A small coil spring returns the throttle of a tug's tiller to neutral. It stands in an open-topped cage, and this part closes the top and takes the spring's push.

Put the datum 12 mm straight above the throttle's axis, level with the spring's upper end, where your part's underside lies. The spring is 8 mm across, with its centre line 24 mm from the axis. It is preloaded to 4.5 N and pushes with about 9 N at full throttle. A flat finger, 3 mm thick, lies across the spring's end. It reaches 30 mm from the axis and must swing up through your part and back, with up to 0.5 mm of side float. Thicker parts of the throttle, beside the finger, swing out to 14.5 mm towards the spring, measured level from the axis.

The cage takes two 2.9 mm tapping screws, 39 mm from the axis and 8 mm apart. The space is dry, inside the head. We need 150 a year.

The finger has to pass through exactly where the spring bears, so the lid is a small fork. Its slot is 5 mm wide, which leaves 1 mm on each side of the 3 mm finger, twice its float. The 8 mm spring still rests on 1.5 mm of lid along both sides.

The slot is open towards the axis and runs out to 34 mm, 4 mm past the finger's tip. The lid's own inner end stops at 16.5 mm, so the throttle's thicker parts swing by with 2 mm to spare.

Outside it measures 27.5 × 15 mm. Two 3.2 mm holes let the tapping screws through. With a load of only 9 N, 3 mm of PA12 is ample.

Powder printing suits such a small piece at 150 a year, as it needs no tool.

The model, in CadQuery:

```python
"""Cage lid.

The throttle's axis runs along y at x = 0, 12 mm below the lid's underside, which lies on z = 0; the spring stands at x = -24.
"""

import cadquery as cq

CAGE_R, CAGE_HALF, CAGE_LID_T, CAGE_SCREWS = 24, 7.5, 3, [(-39, 4), (-39, -4)]
BLADE_SLOT = 5
FINGER_TIP = 30


def block(x0, x1, y0, y1, z0, z1):
    return cq.Workplane("XY").box(x1 - x0, y1 - y0, z1 - z0, centered=False).translate((x0, y0, z0))


def cage_block(z0, z1):
    """The lid's plate, with the slot that the finger swings in."""
    mouth = CAGE_HALF - CAGE_R
    plate = block(CAGE_SCREWS[0][0] - 5, mouth, -CAGE_HALF, CAGE_HALF, z0, z1)
    slot = block(-FINGER_TIP - 4, mouth, -BLADE_SLOT / 2, BLADE_SLOT / 2, z0, z1)
    return plate.cut(slot)


holes = cq.Workplane("XY").pushPoints(CAGE_SCREWS).circle(3.2 / 2).extrude(CAGE_LID_T)
lid = cage_block(0, CAGE_LID_T).cut(holes)

result = lid
```
